- Throws a scanner lamp's stray light back up to the line being read.
- Lies on the flat, black back wall of the lamp's trough, which leans back at 45 degrees. Datum: middle of that wall's lower edge.
- The wall is 6 mm high, measured up the slope.
- The lamp's end caps leave 226 mm between them, centred on the datum.
- The lamp, 2.6 mm across, runs parallel to the wall, 2.5 mm clear of it.
- An opening for the lamp's plug, 14 mm long and almost the wall's full height, is centred 84 mm left of the datum. It must be covered once the plug is through.
- The lamp's two leads, each 1 mm thick, stay in a notch at the wall's foot, in the middle of that opening. It is 2.4 mm wide and reaches 1.1 mm forward of the wall's lower edge. The leads must not be pinched.
- Warm: the lamp gives off 3 W.
- Quantity: 200,000 a year.

White PET film, die-cut and stuck on, scatters the light evenly along the line; the dark wall behind it would swallow that light. At 224 mm long it leaves 1 mm to each end cap, and at 5.5 mm high it covers nearly all of the 6 mm slope without standing over its top.

The film is 0.5 mm thick because it has to bridge the 14 mm plug opening, where only the wall on either side holds it; thin foil would sag there and bend the light. That still leaves 2 mm to the lamp. It goes on last, after the plug has been passed through, with its lower edge 0.45 mm up the slope; that leaves the leads about 1.1 mm of their notch in front of the film. Corners of 0.5 mm radius suit the die.

The model, in OpenSCAD:

```openscad
/*
Reflector. The origin is the middle of its stuck face, 3.2 mm up the slope from the datum.

x runs along the lamp, y up the slope, z out from the wall.
*/

$fn = 96;

LAMP_X = 116;

width = 2 * LAMP_X - 8;
length = 5.5;
t = 0.5;
r = 0.5;

linear_extrude(t)
    offset(r)
        square([width - 2 * r, length - 2 * r], center = true);
```
